Six identical rails form a three-stage lift mast, two per stage, each guiding the next stage in. Measure heights from the rail's lower end.

The next stage starts 10 mm up at most and rises 1,950. Its rollers, 115.6 in diameter and 36 wide, sit 120 and 630 above its own foot and run inside your rail, front and back. Each can press with about 36 kN. Side rollers run on the rail's inner back face.

At the top, a side-roller block 56 high hangs inside the rail from a cap, which two M10 screws hold, 138 apart and 30 from the rail's back. The screws enter 18 mm. Neighbouring rails repeat every 71 mm across the truck and need at least 10 mm between them. Cross ties are welded on. The mast works indoors, and we need 1,800 rails a year.

A channel gives the rollers two facing tracks and the side rollers a flat back. I use 160 x 60 x 22: the opening is 160 - 44 = 116, which leaves the roller 0.4 of play. The depth of 60 leaves 11 to the next rail.

The length follows from full lift. The upper roller's axis is then at 10 + 1,950 + 630 = 2,590. Add its radius of 58, a gap of 6 and the block of 56, and the rail is 2,710 long.

Every rail is sawn from the same bar. Two M10 threads, 22 deep, sit in the middle of the flange ends for the cap.

S355 welds well to the ties, but it is too soft for the tracks. Contact pressure is 0.418 x √(36,000 x 210,000 / (33 x 57.8)) = 830 MPa, while S355 begins to yield below the surface near 620. Such tracks would bed in, but above about 4 x 345 / √3 = 800 MPa they would also go on deforming with each pass of a roller. So I order this section in a weldable rolled mast steel that yields at 470 MPa or more, since 345 x 830 / 620 = 462. That is only 2% clear of first yield, but the pressure at which tracks go on deforming rises to 4 x 470 / √3 = 1,085 MPa. The ties are welded on with the preheat that the steel's maker prescribes.

The model, in build123d:

```python
"""Mast rail."""

from build123d import *

SIDES = (-1, 1)  # the two flanges
UP = (0, 0, 1)
DOWN = (0, 0, -1)
CUT = Mode.SUBTRACT
PITCH = {3: 0.5, 4: 0.7, 5: 0.8, 6: 1, 8: 1.25, 10: 1.5, 12: 1.75, 16: 2, 20: 2.5}  # ISO 261 coarse
RAIL = (160, 60, 22)  # weldable rolled mast steel, yield 470 MPa or more
RAIL_L = 2710
RAIL_SCREWS = [(s * (RAIL[0] - RAIL[2]) / 2, RAIL[1] / 2) for s in SIDES]


def span(u0, u1, v0, v1, r=0, mode=Mode.ADD):
    """A rectangle between limits, with corners of radius r."""
    with Locations(((u0 + u1) / 2, (v0 + v1) / 2)):
        RectangleRounded(abs(u1 - u0), abs(v1 - v0), r, mode=mode) if r else Rectangle(abs(u1 - u0), abs(v1 - v0), mode=mode)


def rod(d, length, at=(0, 0, 0), way=UP, mode=Mode.ADD):
    with Locations(Plane(at, z_dir=way)):
        Cylinder(d / 2, length, align=(Align.CENTER, Align.CENTER, Align.MIN), mode=mode)


def drilled(d, depth, at, way):
    """A blind hole that ends in the drill's point."""
    rod(d, depth, at, way, CUT)
    with Locations(Plane(Vector(at) + Vector(way) * depth, z_dir=way)):
        Cone(d / 2, 0, 0.3 * d, align=(Align.CENTER, Align.CENTER, Align.MIN), mode=CUT)


def tapped(d, depth, at, way):
    """A blind thread, drilled three pitches deeper."""
    drilled(round(d - PITCH[d] + 0.01, 1), depth + 3 * PITCH[d], at, way)
    rod(d, depth, at, way, CUT)


def channel_section(w, h, wall):
    """Its back lies on v = 0 and it opens toward +v."""
    span(-w / 2, w / 2, 0, h)
    span(wall - w / 2, w / 2 - wall, wall, h, mode=CUT)


with BuildPart() as rail:
    with BuildSketch():
        channel_section(*RAIL)
    extrude(amount=RAIL_L)
    for at in RAIL_SCREWS:
        tapped(10, 22, (*at, RAIL_L), DOWN)

result = rail.part
```
